- Closes the wiring side of a robot's forearm, where the wires bend into the wrist. The forearm is a painted aluminium casting with rounded edges, and the two are seen side by side.
- Datum: the forearm's side face, with x along the arm and z up; the wrist's bend axis is at x = 260.
- The face runs from x = 70, where it is 89 mm high, to a round nose of 43 mm radius about the bend axis.
- Four M3 threads in the face: x = 179, z = ±37 and x = 295.5, z = ±17.
- A journal flange, Ø68 × 3 mm, stands on the face at the bend axis.
- The wires, a loose bundle about 4 mm thick, arch up to 15 mm off the face at their middle and move with the wrist.
- A 4 mm air hose is clipped outside at x = 215, z = 20 with an M3 screw.
- Load: knocks only. 200 a year.

The moving wires set the depth. They reach 17 mm off the face, and a cup 23 mm deep with a 3.5 mm wall leaves 19.5 mm inside.

I sand-cast it in A356 like the forearm, so the paint and the soft edges match. A wall of 3.5 mm also gives the hose clip's M3 screw seven turns of thread. The sides lean 8°, which draws easily from the sand, and the outer edge is rounded by 8 mm.

Four solid columns stand inside over the forearm's threads. Each is counterbored from outside until 4 mm of metal is left under the head, so short M3 screws do. The two rear heads lie deep in the cover. The two front counterbores reach 42.6 mm from the bend axis, but the leaning nose is only 42.4 mm out at their seats and less above. They break out through its side as open grooves, and the heads show there. The grooves' sharp edges are filed round before painting. The two front columns would touch the journal's flange. A Ø69.5 recess, 3.5 mm deep, trims them clear of it. The rim is faced flat.

The model, in build123d:

```python
"""Wire cover."""

from collections import namedtuple
from functools import cache
from math import atan2, cos, degrees, radians, sin, tan
from build123d import *

PX = (1, 0, 0)
PY = (0, 1, 0)
NY = (0, -1, 0)
PZ = (0, 0, 1)


def place(point, out, across=None):
    return Location(Plane(point, x_dir=across or (PZ if out[0] else PX), z_dir=out))


def places(out, level, spots):
    """Places on a face square to an axis; spots give the other two coordinates in the order x, y, z."""
    k = [abs(v) for v in out].index(1)
    return [place((*s[:k], level, *s[k:]), out) for s in spots]


def polar(r, angle):
    return r * cos(radians(angle)), r * sin(radians(angle))


def up(z):
    return Pos(0, 0, z)


def raised(spots, z):
    return [p * up(z) for p in spots]


FOREARM = 260
CLEAR = {2.5: 2.9, 3: 3.4, 4: 4.5, 5: 5.5, 6: 6.6, 8: 9, 10: 11}
COUNTERBORE = {3: 6.5, 4: 8, 5: 10, 6: 11}
Journal = namedtuple("Journal", "flange thick pilot pcd screw bore")
SMALL_JOURNAL = Journal(68, 3, 52, 59.5, 3, 13)
FORE_X = 70
FORE_HIGH = 44.5
NOSE_R = 43
FORE_HALF = 46
WIRE_COVER = (23, 8, 4)
COVER_WALL = 3.5
COVER_HOLES = [(x, s * z) for x, z in [(179, 37), (FOREARM + 35.5, 17)] for s in (-1, 1)]
CLIPS = {"root": place((78, 0, FORE_HIGH + 1), PZ, (0.3, -1, 0)), "fork": place((215, -FORE_HALF - WIRE_COVER[0], 20), NY, (1, 0, -0.7))}
BELOW = (Align.CENTER, Align.CENTER, Align.MAX)


def holes(spots, d, depth, above=0):
    with Locations(*raised(spots, above)):
        Cylinder(d / 2, depth + above, align=BELOW, mode=Mode.SUBTRACT)


def counterbored(seats, m, through, deep):
    holes(seats, CLEAR[m], through)
    holes(seats, COUNTERBORE[m], 0, deep)


def bosses(spots, d, depth, draft=2, mode=Mode.ADD):
    """Cast bosses whose tops lie at the spots."""
    with Locations(*spots):
        Cone(d / 2 + depth * tan(radians(draft)), d / 2, depth, align=BELOW, mode=mode)


def side(y):
    """The plane at y on which a sketch's coordinates are x and z; it faces -y."""
    return Plane.XZ.offset(-y)


def forearm_outline(y, inset=0):
    with BuildSketch(side(y)) as outline:
        rear, nose = FORE_X + inset, NOSE_R - inset
        lean = degrees(atan2(FORE_HIGH - NOSE_R, FOREARM - FORE_X))
        dx, dz = polar(nose, 90 - lean)
        high = dz + (FOREARM + dx - rear) * tan(radians(lean))
        with BuildLine():
            Polyline((FOREARM + dx, dz), (rear, high), (rear, -high), (FOREARM + dx, -dz))
            ThreePointArc((FOREARM + dx, -dz), (FOREARM + nose, 0), (FOREARM + dx, dz))
        make_face()
        fillet(outline.vertices().group_by(Axis.X)[0], 14 - inset)
    return outline.sketch.face()


@cache
def side_cover_skin(sizes, stock=0):
    """A shallow cup on the plane y = 0 that rises toward -y."""
    depth, draft, _ = sizes
    slope = tan(radians(draft))
    with BuildPart() as skin:
        loft([forearm_outline(stock, -stock * slope), forearm_outline(-depth, depth * slope)], ruled=True)
        fillet(skin.edges().group_by(Axis.Y)[0], 8)
        with BuildPart(mode=Mode.SUBTRACT) as hollow:
            deep = depth - COVER_WALL
            loft([forearm_outline(stock, COVER_WALL - stock * slope), forearm_outline(-deep, COVER_WALL + deep * slope)], ruled=True)
            fillet(hollow.edges().group_by(Axis.Y)[0], 8 - COVER_WALL)
            bosses(places(PY, 3, COVER_HOLES), 12, depth + 3, mode=Mode.SUBTRACT)
    return skin.part


def side_cover(sizes):
    add(side_cover_skin(sizes))
    counterbored(places(NY, -sizes[2], COVER_HOLES), 3, sizes[2], sizes[0])


WIRE_COVER_RECESS = (SMALL_JOURNAL.flange + 1.5, 3.5)
COVER_CLIP = Pos(0, FORE_HALF) * CLIPS["fork"]

with BuildPart() as part:
    side_cover(WIRE_COVER)
    holes([place((FOREARM, 0, 0), PY)], *WIRE_COVER_RECESS)
    holes([COVER_CLIP], 3, COVER_WALL)

result = part.part
```
